A strap tensioner cuts off surplus strap by turning a blade inside a fixed, slotted sleeve. Distances y run inward from the wall face beside the strap.

- The hardened sleeve is bored 11 mm and reaches from y 39 to y -22.5. Its slot, 3 mm wide and centred on the axis, is open at the outer end and runs in to y -1.
- At rest, strap of 19.05 x 0.8 mm must pass freely through the slot.
- The blade is turned 36 degrees and must by then have closed the slot over its whole width.
- A 5 mm pin at y 28.7 turns it. The pin stands out on one side only, 13.5 degrees below the slot's plane at rest, and must be removable from outside.
- Torque available: about 4 N m.
- The edge must last; 6,000 blades a year.

The blade is a round bar of tool steel O1, 10.95 mm across, so the sleeve guides it along its whole length. Over the slot it is milled to a half round, and the edge is where flat and round meet.

The flat lies just above the axis and slopes 3 degrees. At rest this leaves 1.7 mm of free height at the slot's root and 2.7 mm at its mouth. The slope also makes the cut run along the strap's width, which keeps the torque down. The edge passes the slot's lower side after about 18 degrees at the root and 30 at the mouth, within the 36 available.

A blind 5.1 mm hole takes the pin, which bottoms 3 mm beyond the axis. A tapped M5 hole from the far end meets it, for a set screw that locks the pin. The blade is turned and milled, its edge is hardened to 58 HRC, and it is then ground.

CAD program (OpenSCAD, mm):

```openscad
// Blade. z runs along its axis, outward from the wall face, so z is minus the brief's y; y here points up, across the slot.

$fn = 96;
eps = 0.01;

MID = 20.5;
HALF = 18.5;
BACK = MID + HALF;
PLAY = 0.05;
SCREW_D = 5;
HOOK_Y = 29;
SLEEVE_BORE = 11;
BLADE_OUT = 22;
BLADE_ROOT = 0.5;
BLADE_FLAT = 0.15;
BLADE_RAKE = 3;  // the edge slopes, so that the cut runs across the strap
BLADE_PIN_TAIL = 3;
BLADE_PIN_ANGLE = -13.5;
// the pin bottoms in a blind hole, held by a set screw from the blade's far end
BLADE_PIN_Y = HOOK_Y - 0.3;
BLADE_HOLE = 5.1;
DRILL_POINT = 31;
BLADE_THREAD = BACK - BLADE_PIN_Y + 0.8;

r = (SLEEVE_BORE - PLAY) / 2;
end = BLADE_OUT;

module blade() {
    rotate_extrude()
        polygon([
            [0, -BACK],
            [r - 0.5, -BACK],
            [r, 0.5 - BACK],
            [r, end - 0.3],
            [r - 0.3, end],
            [0, end],
        ]);
}

// the flat and the round meet in the cutting edge
module flat() {
    rotate([90, 0, 90])
        linear_extrude(height = 2 * SLEEVE_BORE, center = true)
            rotate(-BLADE_RAKE)
                polygon([
                    [-2 * r, BLADE_ROOT],
                    [BLADE_FLAT, BLADE_ROOT],
                    [BLADE_FLAT, end - 1],
                    [BLADE_FLAT + 2, end + 1],
                    [-2 * r, end + 1],
                ]);
}

module hole() {
    translate([0, 0, -BLADE_PIN_Y])
        rotate([0, 90, BLADE_PIN_ANGLE])
            rotate_extrude()
                polygon([
                    [0, -BLADE_PIN_TAIL - BLADE_HOLE / 2 * tan(DRILL_POINT)],
                    [BLADE_HOLE / 2, -BLADE_PIN_TAIL],
                    [BLADE_HOLE / 2, SLEEVE_BORE - BLADE_PIN_TAIL],
                    [0, SLEEVE_BORE - BLADE_PIN_TAIL],
                ]);
}

module thread() {
    translate([0, 0, -BACK - eps])
        cylinder(d = SCREW_D, h = BLADE_THREAD + eps);
}

difference() {
    blade();
    flat();
    hole();
    thread();
}
```
